- This arm carries the left rear castor of an indoor robot and lets it rise over door strips.
- Datum: the hinge pin's middle; x outward, y backward, z up.
- Hinge: 10 mm pin between faces 67 mm apart, in two bushes of 12 mm outside diameter with 1 mm flanges.
- Castor: 60 mm square plate with M6 holes at ±23 mm, centred at x = 0, y = 110, its top at z = −31. The wheel trails by 20 mm and can swivel all round.
- Spring and end stops act upright at x = 44, y = 100. The spring's seat has a 15.4 mm spigot, and an M8 bolt passes through it.
- A motor of 58 mm diameter lies across under the pin, its axis at z = −48.
- Stay below z = 18 when the castor is up, 2.1 degrees from rest, and below z = 16 within 20 mm of the pin.
- Load: 400 N up at the wheel, against the upper stop.
- 150 a year; mopped floors.

The arm must start above the motor and end below its top, so a flat bar won't do. I bend a channel from 6 mm S235. Its two cheeks rise behind the motor and reach forward over it to the pin, 7 mm clear both above and behind. The web runs on backward as the castor's seat, so nothing is welded.

The channel is 64 mm wide; with the bushes' flanges it fills the hinge to 0.5 mm a side. Both cheeks are bored 12 mm in line. The seat takes clinch nuts, so the castor can be changed from below. A 32 mm wide tab with a 16 mm hole carries the spring.

The stop's offset twists the neck between the bend reliefs, which is 34 × 6 mm. With the wheel swivelled inward, the twist is 440 × 44 + 400 × 20 = 27,400 N mm, or about 75 MPa in shear. The steel yields at about 135. Zinc plating keeps off rust.

The part in CadQuery (millimetres):

```python
"""Left swing arm."""

import cadquery as cq

SIDES = (1, -1)  # left, right


def corners(x, y, centre=(0, 0)):
    return [(centre[0] + i * x, centre[1] + j * y) for i in SIDES for j in SIDES]


AXLE_Y = 50
SWING_T = 6
PIVOT_X, PIVOT_Y, PIVOT_Z, BUSH_D, ARM_SPAN = 60, AXLE_Y, 101, 12, 64
CHEEK_Y, CHEEK_R = (86, 122), 12  # a swing arm's cheeks rise behind the motor, and reach forward over it to the pin
SPRING_X, SPRING_Y, TAB_W, TAB_HOLE = 104, 150, 32, 16
CASTOR_HOLES = corners(23, 23)
CASTOR_Y = 160
CLINCH_D = {4: 5.4, 6: 8.7}  # holes for M4 and M6 clinch nuts: the castor is changed from below
BOTTOM_Z = 70

SWING_TAB, SWING_CASTOR_HOLES = (SPRING_X - PIVOT_X, SPRING_Y), [(x, CASTOR_Y + y) for x, y in CASTOR_HOLES]


def make_left_swing_arm():
    """A channel whose web runs on as the castor's seat, with the spring's tab at its outer side. Origin on the floor, in the plane of the castor's swivel; the pin's middle is at (0, 50, 101)."""
    t, (front, back) = SWING_T, CHEEK_Y
    top, under = PIVOT_Z + CHEEK_R, PIVOT_Z - CHEEK_R

    # the channel, with bends of inner radius t
    inside = (
        cq.Workplane("XY")
        .box(ARM_SPAN - 2 * t, back, top - BOTTOM_Z - t, centered=(True, False, False))
        .edges("|Y and <Z")
        .fillet(t)
        .translate((0, 0, BOTTOM_Z + t))
    )
    channel = (
        cq.Workplane("XY")
        .box(ARM_SPAN, back, top - BOTTOM_Z, centered=(True, False, False))
        .edges("|Y and <Z")
        .fillet(2 * t)
        .translate((0, 0, BOTTOM_Z))
        .cut(inside)
    )

    # the cheeks' outline, with the pin's hole
    side = (
        cq.Workplane("YZ")
        .moveTo(front, BOTTOM_Z)
        .lineTo(back, BOTTOM_Z)
        .lineTo(back, top - CHEEK_R)
        .tangentArcPoint((back - CHEEK_R, top), relative=False)
        .lineTo(PIVOT_Y, top)
        .threePointArc((PIVOT_Y - CHEEK_R, PIVOT_Z), (PIVOT_Y, under))
        .lineTo(front - 4, under)
        .tangentArcPoint((front, under - 4), relative=False)
        .close()
        .moveTo(PIVOT_Y, PIVOT_Z)
        .circle(BUSH_D / 2)
        .extrude(ARM_SPAN, both=True)
    )

    floor = cq.Workplane("XY", origin=(0, 0, BOTTOM_Z))
    neck_x = ARM_SPAN / 2 - 2 * t
    neck = (
        floor.moveTo(-neck_x, back - t)
        .lineTo(neck_x, back - t)
        .lineTo(neck_x, back)
        .threePointArc((neck_x - t / 2, back + t / 2), (neck_x, back + t))  # bend reliefs
        .lineTo(neck_x, back + 2 * t)
        .lineTo(-neck_x, back + 2 * t)
        .lineTo(-neck_x, back + t)
        .threePointArc((-neck_x + t / 2, back + t / 2), (-neck_x, back))
        .close()
        .extrude(t)
    )
    seat = floor.center(0, CASTOR_Y).rect(ARM_SPAN, ARM_SPAN).extrude(t).edges("|Z").fillet(5)
    tab = floor.center(SWING_TAB[0] / 2, SPRING_Y).slot2D(SWING_TAB[0] + TAB_W, TAB_W).extrude(t)
    castor_holes = floor.pushPoints(SWING_CASTOR_HOLES).circle(CLINCH_D[6] / 2).extrude(t)
    tab_hole = floor.pushPoints([SWING_TAB]).circle(TAB_HOLE / 2).extrude(t)

    plate = seat.union(tab).union(neck).cut(castor_holes).cut(tab_hole)
    return channel.intersect(side).union(plate)


result = make_left_swing_arm()
```
